A robot charges by backing up to a post, whose sprung contacts press on two metal faces. This part is one such face.
- Current: 20 A at 48 V, several times a day.
- The post's contact is 8 mm wide and 8 mm high. It may land up to 40 mm to either side and 3 mm above or below the middle.
- The part sits in an insulating block, in a pocket 106.4 × 16.4 mm and 7.5 mm deep with 3.5 mm corners. It must stand slightly proud.
- Behind it the block is 6.5 mm thick, with holes for M5 screws 43 mm to either side of the middle, and an opening at the middle for a cable's ring lug, also M5.
- No screw head may show on the contact side.
- 400 a year, indoors.

Landing errors set the face: 8 + 2 × 40 = 88 mm long and 8 + 2 × 3 = 14 mm high. A bar of 106 × 16 mm covers that and drops into the pocket with 0.2 mm all round. Its 4 mm corners clear the pocket's 3.5 mm ones.

Current hardly matters. Even through the middle hole, 11 × 8 = 88 mm² carries 20 A at 0.23 A/mm². The thickness comes from the fixing: 8 mm stands 0.5 mm proud of the block and gives the screws from behind a good thread. A 12 mm screw through the 6.5 mm block engages 5.5 mm.

Three M5 threads go right through, two for the block and one for the lug. They show as 5 mm holes in the face, which the 8 mm contact bridges. Brass C360 conducts well enough, doesn't rust and cuts cleanly, so the bar is milled from flat stock and left bare.

The part in FreeCAD (millimetres):

```python
"""Contact bar."""

import FreeCAD as App
import Part
from FreeCAD import Vector

BAR_L = 106
BAR_W = 16
BAR_T = 8
BAR_PITCH = 86


def grid(w, h, centre=(0, 0)):
    """Four points on a rectangle, or two where a side is 0."""
    return sorted({(centre[0] + a * w / 2, centre[1] + b * h / 2) for a in (-1, 1) for b in (-1, 1)})


def holes(spots, d):
    return [Part.makeCylinder(d / 2, BAR_T + 2, Vector(x, y, -1)) for x, y in spots]


bar = Part.makeBox(BAR_L, BAR_W, BAR_T, Vector(-BAR_L / 2, -BAR_W / 2, 0))
bar = bar.makeFillet(4, [e for e in bar.Edges if e.BoundBox.ZLength > BAR_T / 2])
bar = bar.cut(holes([*grid(BAR_PITCH, 0), (0, 0)], 5))

result = bar
Part.show(result)
```
